The moving part of a gas check valve, in which only 0.04 N is available to shut it. Take the crest of the seat as zero, with the opening way positive.

The seat is a ring 8.4 mm across round a 6 mm hole. A rubber washer, 9.8 mm outside, 3 mm hole, 0.4 thick, does the sealing; this part carries it so that its free rim would lie 0.1 mm past the crest and can bend. The bore round it is 11.9 mm across. A spring, 3.0 mm inside, reaches from +12.2 and gives its 0.04 N at a length of 9.55 mm. A fixed spigot ends at +9.2, and the lift must stop there after 2 mm.

Nitrogen at 5 l/min flows past. The valve works either way up, dry, for years. 12,000 are needed each year.

With 0.04 N to close it, the poppet must be light and must not stick. I mould it in acetal, which slides dry, and let it touch the bore only at four small round lugs, 11.5 mm across. The disc between them is 9.2 mm across, which leaves about 37 mm² for the gas, more than the 28 mm² of the seat's hole.

The washer buttons over a 4.6 mm nose into a groove 0.4 wide. The groove's neck is 3.3 mm across, so the 3 mm hole grips it. The disc stays 0.7 mm clear of the washer's back; the rim is free to bend onto the crest, where a washer backed by the disc would need far more force.

On the other side the disc, 1.65 mm thick, seats the spring at +2.65. A 2.6 mm stem centres the spring and ends at +7.2, so it meets the spigot after 2 mm.

The model, in OpenSCAD:

```openscad
// Poppet. z = 0 is the disc's face toward the seat, which lies at +1.0 from the crest when shut; +z is the opening way.
// CREST_Z, POPPET_Z, SPRING_Z and VALVE_H count from the valve body's end on the seat's side, 2.8 before the crest.

$fn = 96;

DRAFT = 1.2;
VALVE_H = 17;
VALVE_WALL = 2;
LIFT = 2;
POPPET_T = 1.65;
STEM_R = 1.3;
SPIGOT = 3;
BUTTON_R = 2.3;
CREST_Z = 2.8;
SEAL_R = 4.9;
SEAL_HOLE = 3;
SEAL_T = 0.4;
SEAL_DROP = 1.1;
POPPET_Z = CREST_Z + SEAL_DROP - 0.1;  // the spring's 0.04 N bends the seal's free rim by that tenth on the seat's crest
SPRING_Z = POPPET_Z + POPPET_T;
SPRING_L = VALVE_H - VALVE_WALL - SPRING_Z;

module plate() {
    linear_extrude(POPPET_T) {
        circle(SEAL_R - 0.3);
        for (a = [0 : 90 : 270])
            rotate(a) translate([4.7, 0]) circle(1.05);
    }
}

// Button below the plate and drafted stem above it, in one turned body.
module button_and_stem() {
    neck = SEAL_HOLE / 2 + 0.15;
    shoulder = SEAL_T - SEAL_DROP;  // the seal is buttoned into a groove
    stem_l = SPRING_L - SPIGOT - LIFT;

    rotate_extrude()
        polygon([
            [0, POPPET_T + stem_l],
            [STEM_R - stem_l * tan(DRAFT), POPPET_T + stem_l],
            [STEM_R, POPPET_T],
            [BUTTON_R, 0],
            [BUTTON_R, shoulder],
            [neck, shoulder],
            [neck, -SEAL_DROP],
            [BUTTON_R, -SEAL_DROP - 0.1],
            [BUTTON_R, -SEAL_DROP - 0.6],
            [STEM_R, -SEAL_DROP - 1.2],
            [0, -SEAL_DROP - 1.2]
        ]);
}

module poppet() {
    union() {
        plate();
        button_and_stem();
    }
}

poppet();
```
